- Job: carry the bare heating ribbon of a flat 125 W heater, which warms the wall of a vacuum oven from outside.
- Ribbon: 3 mm wide, 0.1 mm thick, 5 m long, at about 360 °C (estimate). Its turns must neither touch nor slide together.
- The card lies in an earthed steel tray, 81 × 291 mm inside, between flat insulating sheets. The ribbon can be at 220 V to the tray, so keep it 3.5 mm or more from the tray's rims.
- Two terminal feet, 14 mm square, lie on the card's back. They sit on its long centreline, 133 mm to each side of the middle. The ribbon's ends run to them.
- Eight heaters an oven, 9,600 cards a year.

Five metres of ribbon must fit in a tray 81 × 291 mm, so I wind it across a flat card of 80 × 290 mm. With 34 runs on the face and 33 on the back, each about 72 mm, it takes 67 × 72 = 4.8 m. The passes round the edges and the two ends make up the rest.

Each long edge has 34 notches at a pitch of 7 mm. That leaves 4 mm between neighbouring turns. The notches are 3.5 mm wide, so a 3 mm ribbon drops in and cannot wander. They are 4 mm deep, which holds the ribbon 4.4 mm from the tray's rims, or 3.9 mm if the card slips to one side.

The last notches end almost 9 mm short of the terminal feet, so no turn crosses the card under them.

Mica insulates at 360 °C, where plastics would burn. The card is 1 mm thick and flat, so a steel-rule die cuts outline and notches in one stroke.

The model, in CadQuery:

```python
"""Heater card. Mica former, notched for the ribbon"""

import cadquery as cq

HEATER_L = 290
HEATER_W = 80
CARD_T = 1
WINDING_W, TURNS, TURN_PITCH, NOTCH_W = 72, 34, 7, 3.5

card = (
    cq.Workplane("XY")
    .rect(HEATER_W, HEATER_L)
    .extrude(CARD_T)
    .edges("|Z")
    .fillet(2)
)

notches = (
    cq.Workplane("XY")
    .rarray(HEATER_W, TURN_PITCH, 2, TURNS)
    .rect(HEATER_W - WINDING_W, NOTCH_W)
    .extrude(CARD_T)
)

result = card.cut(notches)
```
